- Bearing hub at the wrist of a manipulator. The same piece serves two links.
- It turns on a 25 mm pin in a fork with 60 mm between its faces.
- Two bronze bushes go in, one from each end: 31 mm outside, 20 mm long in the hub, with a 3 mm thick flange. Each flange needs 0.5 mm of side play to the fork.
- Two 10 mm link plates sit on the hub, 26 mm apart and centred. Their holes are 45.3 mm.
- A grease nipple, M8 × 1, must feed the space between the bushes from the side.
- Loads: about 12 kN across the pin, and 270 Nm trying to twist the hub out of line with it.
- 40 a year.

The fork sets the length: 60 − 2 × (3 + 0.5) = 53 mm. The bore is 31 mm right through, so the two 20 mm bushes leave a 13 mm grease space in the middle.

Outside, the hub is 45 mm and fits the plates' holes with 0.3 mm of play. A raised band in the middle, 51 mm across and exactly 26 mm wide, gives each plate a shoulder. The welder pushes the plates against it and needs no spacer. The hub's ends stand 3.5 mm outside the plates, which leaves an edge for the weld.

The wall is 7 mm, and 10 mm at the band, where the nipple's thread goes in radially at mid-length.

Twisting adds 270 Nm / 36 mm = 7.5 kN to one bush. With half of the 12 kN that makes 23 MPa, fine for greased bronze. Turned S355 bar does the job and welds without preheating.

The part in CadQuery (millimetres):

```python
"""Wrist boss."""

import cadquery as cq

SIDE_PLAY = 0.5  # each side of a bushed link
LEAD_IN = 0.5
BUSHES = {40: (48, 60, 4, 35, 70), 35: (42, 54, 4, 28, 62), 25: (31, 40, 3, 20, 45)}
BOSS_SHOULDER = 3
JIB_GAP = 60
FORK_GAP = 26

BOSSES = {"Wrist boss": (25, JIB_GAP, FORK_GAP)}


def boss_length(pin, gap):
    return gap - 2 * (BUSHES[pin][2] + SIDE_PLAY)


def sleeve(bore, d, length):
    return cq.Workplane("XY").circle(d / 2).circle(bore / 2).extrude(length).edges("%CIRCLE").chamfer(LEAD_IN)


def boss(pin, gap, between):
    length, d = boss_length(pin, gap), BUSHES[pin][4]
    shoulder = (
        cq.Workplane("XY")
        .workplane(offset=length / 2)
        .circle(d / 2 + BOSS_SHOULDER)
        .circle((d - 1) / 2)
        .extrude(between / 2, both=True)
    )
    return sleeve(BUSHES[pin][0], d, length).union(shoulder)


pin, gap, between = BOSSES["Wrist boss"]
nipple = (
    cq.Workplane("YZ", origin=(0, 0, boss_length(pin, gap) / 2))
    .circle(8 / 2)
    .extrude(BUSHES[pin][4] / 2 + BOSS_SHOULDER + 1)
)

result = boss(pin, gap, between).cut(nipple)  # M8 x 1, into the room between the bushes
```
